- Top link between a boat's main hull and its detachable bow; the bow slides 20 mm to port as it goes on.
- Datum: the lock's axis on the main deck, at the top of its 28 mm flange.
- Lock: a spigot 12 mm across and 2.5 mm high. A hand screw brings a 45-degree cone, 18 mm across, down over it.
- Bow deck: two M5 threaded seats, 10 mm across, level with the flange, 104 and 140 mm ahead.
- Load: 760 N pushing aft on the spigot when the bow is lifted; about 65 N forward when the nose hangs.
- The bow must stay lined up before the screw is tightened.
- Salt water, sand and bare hands.
- 30 a year.

Since the bow arrives sideways, the tongue ends in a hook that opens to port and slides onto the spigot. The slot is 12.2 mm wide, and its mouth flares 25 degrees a side to find the spigot.

It is 316 plate, 5 mm thick, laser-cut. The spigot fills the lower 2.5 mm. Bearing there is 760/(12 x 2.5) = 25 MPa, which stainless takes easily. The upper 2.5 mm is countersunk at 45 degrees, from 12.2 to 17.2 mm, as a seat for the cone. Tightening the screw therefore centres the hook and removes the 0.2 mm of play.

The shank is 32 mm wide: 760/(32 x 5) = 5 MPa. The hook swells to 38 mm and is set 3 mm to starboard, which puts more metal behind the closed side of the slot. Two 5.5 mm holes meet the bow deck's seats. The slot's outer corners are rounded 1.5 mm, and the piece is tumbled for bare hands.

The part in build123d (millimetres):

```python
"""Tongue. The hand screw's cone seats in the top of the hook, and takes up its play.

x runs to starboard, y forward, z up. The origin is midway between the two screw holes, on the underside, which lies level with the top of the lock's flange; the lock's axis stands at y = -122.
"""

import math
from build123d import *

def tan(degrees):
    return math.tan(math.radians(degrees))


SIDES = (-1, 1)
CLEAR = {3: 3.4, 4: 4.5, 5: 5.5, 6: 6.6, 8: 9}  # clearance holes by thread
LOCK_Y = 1200
SPIGOT_D = 12
SPIGOT_H = 2.5
TONGUE_T = 5
TONGUE_W = 32
TONGUE_BOLT_Y = 1322
TONGUE_PITCH = 36
HOOK_D, HOOK_OFF, HOOK_SLOT, HOOK_THROAT, HOOK_FLARE = 38, 3, SPIGOT_D + 0.2, 4, 25
HOOK_AT, HOOK_SEAT = (0, LOCK_Y - TONGUE_BOLT_Y), HOOK_SLOT + 2 * (TONGUE_T - SPIGOT_H)
TONGUE_HOLES = [(0, s * TONGUE_PITCH / 2) for s in SIDES]


def turned(*corners):
    """A body of revolution about z through (diameter, z) corners."""
    with BuildPart() as body:
        with BuildSketch(Plane.XZ):
            Polygon(*[(d / 2, z) for d, z in corners], align=None)
        revolve(axis=Axis.Z)
    return body.part


def tongue_blank():
    """Its hook opens to port, and slides onto the lock's spigot as the bow slides home."""
    reach, half, mouth = -HOOK_AT[1], HOOK_SLOT / 2, HOOK_SLOT / 2 + (HOOK_D / 2 - HOOK_THROAT) * tan(HOOK_FLARE)
    with BuildSketch() as slot:
        Circle(half)
        Polygon((0, -half), (0, half), (-HOOK_THROAT, half), (-HOOK_D / 2, mouth), (-HOOK_D / 2, -mouth), (-HOOK_THROAT, -half), align=None)
    with BuildSketch() as blank:
        with Locations((0, (TONGUE_PITCH / 2 - reach) / 2)):
            SlotCenterToCenter(reach + TONGUE_PITCH / 2, TONGUE_W, rotation=90)
        with Locations((HOOK_OFF, -reach)):
            Circle(HOOK_D / 2)
        with Locations(*TONGUE_HOLES):
            Circle(CLEAR[5] / 2, mode=Mode.SUBTRACT)
        add(Pos(*HOOK_AT) * slot.sketch, mode=Mode.SUBTRACT)
        fillet(blank.vertices().filter_by_position(Axis.X, -TONGUE_W, -2 * HOOK_THROAT).filter_by_position(Axis.Y, -reach - mouth, -reach + mouth), 1.5)
    return blank.sketch


with BuildPart() as tongue:
    extrude(tongue_blank(), amount=TONGUE_T)
    add(Pos(*HOOK_AT) * turned((0, SPIGOT_H), (HOOK_SLOT, SPIGOT_H), (HOOK_SEAT, TONGUE_T), (0, TONGUE_T)), mode=Mode.SUBTRACT)

result = tongue.part
```
